- Closes the gap round a swinging lid inside a digging scoop, so that fine soil stays in while it is carried.
- Scoop's bore: an ellipse 91 wide and 65 high. The shut lid stands at 80° to its axis. The hinge axis runs across the bore's middle.
- Lid: a flat plate, 0.9 smaller than the bore all round. Its inner face is free right across, 3 from the hinge axis.
- A lever stands on that face. It covers 12 to 22 to one side of the middle, and up to 16 from the hinge axis.
- Open, the lid lies along the scoop. Only 2.5 is free above its inner face.
- The edge rubs on printed nylon at each closing, in dry abrasive dust. The lid's drive has little torque to spare.
- 2 a year.

The gap is under a millimetre, but the dust is fine and grinds whatever rubs. Felt suits this: it takes grains in and still yields under a weak drive. I cut a flat ring by laser and glue it to the lid's inner face, which is free all round, so the ring has no break at the hinge.

The plane of the shut lid cuts the bore in an ellipse, and the height grows to 65/sin 80° = 66 mm. The ring is 0.3 mm larger than that cut all round, 91.6 × 66.6 mm, so it presses lightly everywhere.

It is 2 mm thick, which leaves 0.5 mm above it when the lid lies open. The band is about 7 mm wide. It bridges the 0.9 mm gap and keeps some 6 mm of glued width. The opening of 77.6 × 52.4 mm leaves the lever free.

The part in build123d (millimetres):

```python
"""Lid seal. Felt, on the lid's inner face: shut, it presses on the scoop all round. z = 0 on that face, 3 above the hinge axis, which runs along y under x = 0."""

import math
from build123d import *

SCOOP_ROWS = [(75, 36, -13.5, 28.5), (105, 42.5, -11, 32), (132, 47, -9.2, 34.7), (145, 48, -9, 35)]
SCOOP_WALL = 2.5
LID_T = 3
LID_SWING = 80
LID_SEAL_T, LID_SEAL_W, LID_SEAL_PRESS = 2, 7, 0.3  # felt


def bore_section(height, less):
    """The scoop's inside where a plane of the shut lid, so high over its axis, cuts it; made smaller by so much."""
    _, half_width, _, half_height = SCOOP_ROWS[-1]
    swing = math.radians(LID_SWING)
    with BuildSketch() as sketch:
        with Locations((-height / math.tan(swing), 0)):
            Ellipse((half_height - SCOOP_WALL - less) / math.sin(swing), half_width - SCOOP_WALL - less)
    return sketch.sketch


with BuildPart() as seal:
    extrude(bore_section(LID_T + LID_SEAL_T / 2, -LID_SEAL_PRESS), LID_SEAL_T)
    extrude(bore_section(LID_T + LID_SEAL_T / 2, LID_SEAL_W - LID_SEAL_PRESS), LID_SEAL_T, mode=Mode.SUBTRACT)

result = seal.part
```
